At the bow of an underwater vehicle a short rod reaches forward, to touch things and to carry a hook. 5 a year.

It mounts on the front face of an aluminium arm, 16 mm wide and 12 mm high, with an M6 hole in its middle, threaded 10.5 mm deep. Take that face as zero, forward positive. The lamps' rims reach forward to 22 mm, and the hook must lie wholly ahead of them. The hook is a U of 2.5 mm stainless wire with legs 22 mm apart; it stands upward, with both legs fixed in this part by silver brazing.

Loads: 5 N hanging from the hook, 40 N straight back when the vehicle pushes against something, and 20 N sideways at the tip if it snags. Students handle it, and it sees chlorinated and sea water.

I turn it from 316 stainless, which resists sea water and takes the brazing of the hook. The silver filler must contain nickel, because a plain one on stainless corrodes along the joint in water and lets go. The stud goes into the arm with jointing compound, which keeps sea water from between the steel and the aluminium; without it the arm's thread corrodes.

A 9 mm M6 stud fits the 10.5 mm thread without bottoming. Ahead of it a 12 mm shoulder just covers the arm's 12 mm height and seats on its face. The body stays 12 mm across to 32 mm, apart from a neck of 8 mm between 14 and 20 mm, then steps down to 8 mm and ends at 54 mm with a 1.5 mm chamfer, blunt enough for hands.

The hook's holes are at 26 and 48 mm. The nearer leg's edge is then at 24.7 mm, clear of the lamps' rims. They are 2.6 mm across, for brazing round the 2.5 mm wire, and blind, so the legs stop at a set depth.

The start of the thread decides which side of the rod is on top once the shoulder is home, so holes drilled beforehand could leave the hook up to half a turn off. I therefore screw the turned rod home in its own arm first, as tight as it will stay, and mark its top. The holes go on that mark, and rod and arm stay a pair; a replacement rod is marked in the arm that it will serve.

The weakest section is the thread relief, 4.6 mm across. It ends 2 mm behind the arm's face, so a 20 N snag at 54 mm has a lever of 56 mm. That gives 1,120 N mm and about 117 MPa, under 60% of the 205 MPa yield.

The part in build123d (millimetres):

```python
"""Probe. Z = 0 is the arm's front face; Z points forward and X up, the way the hook stands."""

from collections import namedtuple
from math import cos, radians, sin
from build123d import *

SIDES = (-1, 1)
Turned = namedtuple("Turned", "outside inside grooves inner_grooves", defaults=((), ()))
Bore = namedtuple("Bore", "at along d depth sink", defaults=(0,))


def polar(radius, angle, z=0):
    return Vector(radius * cos(radians(angle)), radius * sin(radians(angle)), z)


def radial(radius, angle, z, d, depth):
    """A hole that points at the Z axis."""
    return Bore(polar(radius, angle, z), polar(-1, angle), d, depth)


DRILL_POINT = 0.3
ON = (Align.CENTER, Align.CENTER, Align.MIN)
THREAD_RELIEF = 2
PROBE_STUD = 6
PROBE = Turned([(PROBE_STUD, -9, 0.8), (PROBE_STUD, 0), (12, 0, 0.4), (12, 32, 0.8), (8, 32), (8, 54, 1.5)], [(0, -9), (0, 54)],
               [(8, 14, 20), (PROBE_STUD - 1.4, -THREAD_RELIEF, 0)])
HOOK_D = 2.5
HOOK_AT = (26, 48)
HOOK_FOOT = -2
# Drilled on the top, which is marked with the rod screwed home in its own arm
PROBE_HOLES = [radial(6, 0, z, HOOK_D + 0.1, 6 - HOOK_FOOT) for z in HOOK_AT]


def broken(points):
    """A closed run of (diameter, z, chamfer) as (radius, z), each chamfer replaced by its two ends."""
    plain = [Vector(p[0] / 2, p[1]) for p in points]
    corners = []
    for k, (point, here) in enumerate(zip(points, plain)):
        if len(point) > 2:
            corners += [here + (plain[(k + step) % len(plain)] - here).normalized() * point[2] for step in SIDES]
        else:
            corners.append(here)
    return [(p.X, p.Y) for p in corners]


def half_section(piece):
    """The sketch that a turned piece is revolved from."""
    with BuildSketch(Plane.XZ) as section:
        Polygon(*broken([*piece.outside, *piece.inside[::-1]]), align=None)
        for grooves, way in ((piece.grooves, Align.MIN), (piece.inner_grooves, Align.MAX)):
            for root, start, end in grooves:
                with Locations((root / 2, start)):
                    Rectangle(5, end - start, align=(way, Align.MIN), mode=Mode.SUBTRACT)
    return section.sketch


def drill(*holes):
    """Cuts holes, with their countersinks, into the part that is being built."""
    for size in dict.fromkeys(hole[2:] for hole in holes):
        d, depth, sink = size
        with Locations([Plane(hole.at, z_dir=hole.along) for hole in holes if hole[2:] == size]):
            Cylinder(d / 2, depth, align=ON, mode=Mode.SUBTRACT)
            if sink:
                Cone(sink / 2, 0, sink / 2, align=ON, mode=Mode.SUBTRACT)


def drill_blind(*holes):
    """The same for holes that end in the drill's point."""
    drill(*holes)
    for d in dict.fromkeys(hole.d for hole in holes):
        with Locations([Plane(hole.at, z_dir=hole.along).offset(hole.depth) for hole in holes if hole.d == d]):
            Cone(d / 2, 0, DRILL_POINT * d, align=ON, mode=Mode.SUBTRACT)


with BuildPart() as probe:
    revolve(half_section(PROBE))
    drill_blind(*PROBE_HOLES)

result = probe.part
```
